- A machine cabinet needs a straight member along each long side. It steadies the heads of two stanchions that carry a mounting plate, and cables and hoses are tied to it on any of its sides.
- Datum: the plates' vertical axis, at the height of the upper rails' underside. The member's centre line runs 425 mm to one side of the axis.
- Right end: a rail lies across it from x = 1060 to 1120 mm.
- Left end: a rail crosses at 45°, from x = -743 to -658 mm on the centre line.
- Stanchions: 40 mm square, at x = 560 and 950 mm, cut to reach its underside.
- On one of the two, a 20 mm wide foam strip that seals the cable entry of a switch box lies on top.
- Load: allow 1 kg of cable a metre.
- 80 pieces a year, for the inside of a closed cabinet.

Flat S235 bar, 20 x 10 mm, sawn to 1810 mm, is all this needs: it welds to the frame, and a cable tie goes round it without a hole.

- **Height:** its top lies level with the rails' underside, so both ends pass under the rails and are welded there without notches. It reaches 40 mm under the right rail and at least 42 mm under the slanted one, which lets a square cut serve at both ends.
- **Thickness:** the longest free length is 1.2 m, from the slanted rail to the first stanchion. With 1.6 kg of its own and 1 kg of cable a metre, it sags 5wL⁴/384EI = 2 mm even if its ends were hinged. A 5 mm bar would sag about 11 mm.
- **Width:** 20 mm gives the foam strip its full seat.

The model, in CadQuery:

```python
"""Cable bar.

x runs from the plates' axis, as in the brief; y = 0 is the bar's own centre line, 425 mm from that axis,
and z = 0 is its underside, 10 mm below the rails' underside.
"""

import cadquery as cq

CABLE_BAR_X, CABLE_BAR_W, CABLE_BAR_T = (-710, 1100), 20, 10

ends = CABLE_BAR_X

bar = (
    cq.Workplane("XY", origin=(ends[0], 0, 0))
    .box(ends[1] - ends[0], CABLE_BAR_W, CABLE_BAR_T, centered=(False, True, False))
)

result = bar
```
